In a hydraulic orbital motor this disc turns with the rotor at up to 240 rpm and shares out oil between ports A and B and seven chambers. Either port may be at 250 bar. Depths run from its front face.

- Front: a fixed, lapped plate with seven radial windows, evenly spaced, 5.6 mm wide, end centres at radii 21.5 and 24.5 mm. Every chamber must fill from one port and empty into the other six times a turn, and the two ports may never join.
- Around it: a 60 mm bore filled with oil from A.
- Rear, at 20 mm: a fixed ring, 48.3 mm across, presses on the disc. An open channel in it, from radius 14.7 to 22.5 mm, supplies B.
- Centre: a rocking splined head drives the disc, with 12 teeth, module 1.5, 25° flanks, 19.5 mm tip diameter, 6 mm long, its middle at 7.5 mm. Its teeth point in turn to the rotor's six lobes and to the six hollows between them.
- Timing: each plate window lies at the middle of its chamber. A chamber is fullest with a hollow at its middle and emptiest with a lobe there, and its window must then be shut.
- Oil pressure should press the disc to the plate whichever port is the supply.

Six fillings a turn call for twelve windows, alternately A and B, 30° apart. I give them the plate's own width and radii. They lie midway between the spline's tooth spaces, 15° from each, so that a plate window is shut when a lobe or a hollow stands at its chamber's middle. Half way between two of them, a plate window's inner end is 5.61 mm from each, centre to centre, so 5.6 mm windows just close.

The A windows go 16 mm deep. Behind a rim 10 mm thick the disc narrows to 49 mm, so they break out sideways into the oil around it. The B windows are 7.5 mm deep and meet 7 mm holes from the rear, which lie over the ring's channel.

A shallow groove in the face, at radius 15.5 mm, is fed from the B windows. With A round the rim and B in this groove, the lift is similar for either port. Inside 25 mm diameter the face is relieved by 0.5 mm.

The disc is turned from 20MnCr5, its spline is broached through, and the windows are milled. It is case-hardened, ground to 59.9 mm and lapped on both faces.

CAD program (CadQuery, mm):

```python
"""Disc valve. Its rear is at z = 0 and its front face, from which depths run, at z = 20."""

import math
import cadquery as cq

TEETH, FLANK = 12, 25
BIG, SMALL = 2.5, 1.5  # modules
MAJOR = {BIG: 33, SMALL: 20.4}
MINOR = {BIG: 28, SMALL: 16.8}
SHIFT = {BIG: 0.3, SMALL: 0}  # profile shift: this disc's spline is the small one and has none
WINDOW_W = 5.6
WINDOW_R = (21.5, 24.5)
DISC_D, DISC_T, DISC_RIM, DISC_HUB, DISC_PLAY = 60, 20, 10, 49, 0.1
RELIEF_BORE, RELIEF_H = 25, 0.5  # the face is relieved inside its land
MOAT_R, MOAT_W, MOAT_H = 15.5, 2.5, 1  # A lies round the face and B in this groove, so that either clamps the disc a tenth harder than it lifts it
OUTER_H, INNER_H, REAR_HOLE, REAR_R, REAR_H = 16, 7.5, 7, 18.7, 17
A_WINDOW = 15  # timing: the first of six windows to port A; those to B lie between them
B_WINDOW = A_WINDOW + 30


def polar(r, angle):
    return r * math.cos(math.radians(angle)), r * math.sin(math.radians(angle))


def turned(*points):
    """A solid of revolution from (diameter, z) corners."""
    profile = cq.Workplane("XZ").polyline([(d / 2, z) for d, z in points]).close()
    return profile.revolve(360, (0, 0, 0), (0, 1, 0))


def spline(m, outside, inside):
    """Twelve involute teeth between two diameters."""
    pitch, flank = m * TEETH / 2, math.radians(FLANK)
    radii = (inside / 2, (inside + outside) / 4, outside / 2)
    rolls = [math.acos(min(pitch * math.cos(flank) / r, 1)) for r in radii]
    thick = (math.pi / 2 + 2 * SHIFT[m] * math.tan(flank)) / TEETH + math.tan(flank) - flank
    halves = [math.degrees(thick - math.tan(a) + a) for a in rolls]
    teeth = cq.Workplane("XY").moveTo(*polar(radii[0], -halves[0]))
    for k in range(TEETH):
        mid, step = 360 * k / TEETH, 360 / TEETH
        rising, falling = ([polar(r, mid + side * h) for r, h in zip(radii, halves)] for side in (-1, 1))
        teeth = (
            teeth.threePointArc(rising[1], rising[2])
            .threePointArc(polar(radii[2], mid), falling[2])
            .threePointArc(falling[1], falling[0])
            .threePointArc(polar(radii[0], mid + step / 2), polar(radii[0], mid + step - halves[0]))
        )
    return teeth.close().val()


def socket(m, depth):
    """An inside spline, its roots rounded for the quench."""
    hole = cq.Face.makeFromWires(spline(m, MAJOR[m], MINOR[m]))
    roots = [v for v in hole.Vertices() if v.Center().Length > (MAJOR[m] + MINOR[m]) / 4]
    hole = hole.fillet2D(0.2 * m, roots)
    return cq.Workplane(obj=cq.Solid.extrudeLinear(hole, cq.Vector(0, 0, depth)))


def windows(start, radii, width, depth):
    """Six radial slots with round ends, down from the face."""
    return (
        cq.Workplane("XY", origin=(0, 0, DISC_T))
        .polarArray(sum(radii) / 2, start, 360, 6)
        .slot2D(radii[1] - radii[0] + width, width)
        .extrude(-depth)
    )


MOAT_FEED = (MOAT_R + MOAT_W / 4, WINDOW_R[0])
DISC_OUTSIDE = [(DISC_HUB, 0), (DISC_HUB, DISC_T - DISC_RIM), (DISC_D - DISC_PLAY - 1, DISC_T - DISC_RIM), (DISC_D - DISC_PLAY, DISC_T - DISC_RIM + 0.5), (DISC_D - DISC_PLAY, DISC_T)]

moat = (
    cq.Workplane("XY", origin=(0, 0, DISC_T))
    .circle(MOAT_R + MOAT_W / 2)
    .circle(MOAT_R - MOAT_W / 2)
    .extrude(-MOAT_H)
    .union(windows(B_WINDOW, MOAT_FEED, MOAT_W, MOAT_H))
)
rear_holes = cq.Workplane("XY").polarArray(REAR_R, B_WINDOW, 360, 6).circle(REAR_HOLE / 2).extrude(REAR_H)

result = (
    turned((0, 0), *DISC_OUTSIDE, (RELIEF_BORE, DISC_T), (RELIEF_BORE, DISC_T - RELIEF_H), (0, DISC_T - RELIEF_H))
    .cut(socket(SMALL, DISC_T))
    .cut(windows(A_WINDOW, WINDOW_R, WINDOW_W, OUTER_H))
    .cut(windows(B_WINDOW, WINDOW_R, WINDOW_W, INNER_H))
    .cut(moat)
    .cut(rear_holes)
)
```
